An 18 g motor stands in the neck of a gearbox and must stay pressed on its seat when pupils knock the robot about, yet come out without tools. This part holds it down; 10,000 a year are needed.

All heights are measured down from the top of the motor's end cap. The cap is 15 mm wide with rounded shoulders, and a 10 mm boss stands 1.6 mm above it. The gearbox neck has two flat faces 17.2 mm apart. In the middle of each stands a lug 4.6 mm wide and 3 mm proud, from 17.0 to 19.8 mm, with its holding edge at the bottom. On one side, about 3 mm down, two solder tags stick out, their inner edges 5.05 mm either side of the middle.

A part that hooks on by hand and keeps pulling should stretch, so I make it as a U in TPU, 1.2 mm thick.

Its legs hang 17.2 mm apart and end in windows 5.0 mm wide, which slip over the 4.6 mm lugs. The bar below each window is moulded 0.4 mm too high for its lug. Hooked on, each leg is stretched by about 0.4 / 19.4 = 2 %, and that pulls the motor onto its seat.

The legs are 7 mm wide, so they pass between the solder tags with 1.5 mm to spare on each side. Round the windows they widen to 10 mm, which leaves 2.5 mm of material on either side. On top, a 15 mm ring with a 10.2 mm hole drops over the boss and keeps the strap from sliding off. The inner corners have a 4 mm radius over the cap's shoulders.

It is moulded in its U over a core. A slide on each side forms one leg with its window.

CAD program (build123d, mm):

```python
"""Strap. z = 0 is the end cap's top; the legs hang down and hook under the lugs."""

from build123d import *

NECK_HALF = 8.6
LUG_X = 30.6
LUG_W = 4.6
MOTOR_X = 25.4
MOTOR_CAN = 20
MOTOR_CAP = 5
MOTOR_BOSS_D = 10
STRAP_T, STRAP_W, STRAP_BEND, STRAP_RING = 1.2, 7, 4, 15
STRAP_END_W, STRAP_END_LONG, STRAP_BAR, STRAP_WINDOW = 10, 9.2, 1.5, 5.4
STRAP_STRETCH = 0.4  # it is moulded this much short, and pulls the motor onto its seat
LOW = (Align.CENTER, Align.CENTER, Align.MIN)
STRAP_LONG = MOTOR_X + MOTOR_CAN + MOTOR_CAP - LUG_X + STRAP_BAR - STRAP_STRETCH

with BuildPart() as strap:
    with BuildSketch(Plane.XZ) as section:
        with Locations((0, STRAP_T)):
            Rectangle(2 * (NECK_HALF + STRAP_T), STRAP_LONG + STRAP_T, align=(Align.CENTER, Align.MAX))
        fillet(section.vertices().group_by(Axis.Y)[-1], STRAP_BEND + STRAP_T)
        with Locations((0, -STRAP_LONG)):
            RectangleRounded(2 * NECK_HALF, 2 * STRAP_LONG, STRAP_BEND, mode=Mode.SUBTRACT)
    extrude(amount=STRAP_RING, both=True)
    with BuildSketch(Plane.XY.offset(-STRAP_LONG)) as plan:
        Rectangle(3 * NECK_HALF, STRAP_W)
        Circle(STRAP_RING / 2)
        fillet(plan.vertices().filter_by_position(Axis.X, -STRAP_RING / 2, STRAP_RING / 2).filter_by_position(Axis.Y, -STRAP_W, STRAP_W), 1.5)
        Circle(MOTOR_BOSS_D / 2 + 0.1, mode=Mode.SUBTRACT)
    extrude(amount=STRAP_LONG + 2 * STRAP_T, mode=Mode.INTERSECT)
    for side in (-1, 1):
        with BuildSketch(Plane.YZ.offset(side * (NECK_HALF + STRAP_T / 2))):
            with Locations((0, STRAP_END_LONG / 2 - STRAP_LONG)):
                RectangleRounded(STRAP_END_W, STRAP_END_LONG, 0.6)
        extrude(amount=STRAP_T / 2, both=True)
    with Locations((0, 0, STRAP_BAR - STRAP_LONG)):
        Box(3 * NECK_HALF, LUG_W + 0.4, STRAP_WINDOW, align=LOW, mode=Mode.SUBTRACT)

result = strap.part
```
